- Holds a guide roller at a fixed distance under the deck of a rolling carriage.
- Datum: the deck's underside. The deck is 12 mm thick with an 18 mm hole.
- The roller's centre is 67.5 mm below. On the roller lies an aluminium cap hub, 19 mm in diameter, whose top is 55 mm below the deck.
- One M12 bolt clamps deck, spacer, hub and roller, tightened to 50 N m. A heavy washer lies on the deck.
- Sideways load at the roller's centre: 900 N, when the carriage is skewed. Weight and braking add up to about 1,000 N along the axis, 24 mm off it.
- The spacer must locate the roller without adjustment.
- Dusty hall; 80 pieces a year.

The piece is round and has to be square and concentric, so it is turned from free-cutting steel bar and blackened.

The body is 55 mm long, the distance from deck to hub. A 17.96 mm spigot enters the 18 mm hole and fixes the position. It is 11 mm long, 1 mm less than the deck, so the washer clamps the deck and not the spigot.

The body is 24 mm in diameter with a 12.2 mm bore. The side load gives 900 x 67.5 = 61 N m at the deck and the axial load 1,000 x 24 = 24 N m, together 67 MPa in the body. The bolt clamps with about 50 / (0.2 x 0.012) = 21 kN, which keeps the 24/18 mm shoulder closed up to some 97 N m.

At the roller the nose narrows to 18 mm and stays within the hub. The clamp presses there with about 150 MPa, so the bolt's torque should not be raised.

The part in build123d (millimetres):

```python
"""Long spacer."""

from build123d import *

GRID = 45
SHAFT_SLOT = -GRID / 2
ROLLER_W = 19
ROLLER_RING = 20
CAP_T = 3
SPIGOT_D = 18
SPIGOT_LENGTH = 11
SPACER_D = 24
SPACER_BORE = 12.2
DECK_Z = 45
Z = Vector(0, 0, 1)
CUT = Mode.SUBTRACT
DOWNWARD = (Align.CENTER, Align.CENTER, Align.MAX)


def facing(way, points, along=None):
    """Places whose z axis is way."""
    return [Location(Plane(p, x_dir=along, z_dir=way)) for p in points]


def hole(way, points, d, depth):
    """Holes into the face that looks along way."""
    with Locations(*facing(way, points)):
        Cylinder(d / 2, depth, align=DOWNWARD, mode=CUT)


def outline(plane, points):
    """A sketch through points (u, v) or (u, v, corner radius)."""
    with BuildSketch(plane) as sketch:
        Polygon(*[p[:2] for p in points], align=None)
        for u, v, radius in (p for p in points if len(p) == 3 and p[2]):
            fillet(sketch.vertices().sort_by_distance((u, v))[0], radius)
    return sketch.sketch


def lathe(points):
    """A half section (radius, z), to be revolved about Z."""
    return outline(Plane.XZ, points)


SPACER_NOSE = ROLLER_W / 2 + CAP_T
X_SPACER = DECK_Z - SHAFT_SLOT - SPACER_NOSE


def spacer_section(length, body):
    """The nose at z = 0 clamps the wiper cap's hub on the roller's inner ring; the spigot enters the plate."""
    nose, spigot, top = ROLLER_RING / 2 - 1, SPIGOT_D / 2 - 0.02, length + SPIGOT_LENGTH
    return [(0, 0), (nose, 0), (nose, 2), (body / 2, 5), (body / 2, length), (spigot, length), (spigot, top - 0.5), (spigot - 0.5, top), (0, top)]


length = X_SPACER

with BuildPart() as part:
    revolve(lathe(spacer_section(length, SPACER_D)), Axis.Z)
    hole(-Z, [(0, 0, 0)], SPACER_BORE, length + SPIGOT_LENGTH)

result = part.part
```
